A connector head is screwed on top of a servo motor, over a pocket full of wiring. Needed: the seal between them, 4,000 a year.

Coordinates are from the centre of the joint, x across and y along.
- Head: flat underside, 56 x 77 mm, hollow inside 49 x 67.6.
- Motor: flat pad, 55.7 x 80 mm, with a pocket of 47 x 71.
- Four M3 screws at (−22, −33), (−22, 1), (22, 33) and (22, −1). Both faces have at least 10 x 10 mm of metal round each.
- At each screw a 5.2 mm boss of the head stands on the pad and holds the faces 0.8 mm apart. It also carries the earth path, so nothing may get under it.
- Coolant spray outside (IP65), up to about 100 °C.

The gap is fixed at 0.8 mm, so thickness alone sets the squeeze: 1 mm of sheet gives 20%, enough to seal without forcing the thin edges outwards. FKM resists coolant and keeps its spring at 100 °C.

The outline is 55 x 76 mm, half a millimetre inside the head's edge all round. The band is 3.5 mm wide. At the pocket's ends it overhangs by 1 mm and still bears on 2.5 mm.

Water can run down a screw hole, so the band widens to a 10 x 10 mm land at each screw and seals round the boss. The 5.6 mm holes leave 0.2 mm round each boss, keep rubber out of the metal contact, and locate the gasket during assembly.

The screw pattern looks the same after half a turn, so it can go on either way round. A flat shape with round holes and 2 mm corners comes off a steel-rule die in one stroke.

The part in CadQuery (millimetres):

```python
"""Gasket."""

import cadquery as cq

SCREW_LAND = 10
BASE_W = 56
BASE_L = 77
GASKET_W, GASKET_L, GASKET_WEB = BASE_W - 1, BASE_L - 1, 3.5
GASKET_T = 1
SEAT_HOLE = 5.6
BASE_SPOTS = [(-22, -33), (-22, 1), (22, 33), (22, -1)]

lands = (
    cq.Workplane("XY")
    .pushPoints(BASE_SPOTS)
    .rect(SCREW_LAND, SCREW_LAND)
    .extrude(GASKET_T)
)

opening = (
    cq.Workplane("XY")
    .rect(GASKET_W - 2 * GASKET_WEB, GASKET_L - 2 * GASKET_WEB)
    .extrude(GASKET_T)
    .cut(lands)
    .edges("|Z")
    .fillet(2)
)

gasket = (
    cq.Workplane("XY")
    .rect(GASKET_W, GASKET_L)
    .extrude(GASKET_T)
    .edges("|Z")
    .fillet(2)
    .cut(opening)
    .faces(">Z")
    .workplane(origin=(0, 0, 0))
    .pushPoints(BASE_SPOTS)
    .hole(SEAT_HOLE)
)

result = gasket
```
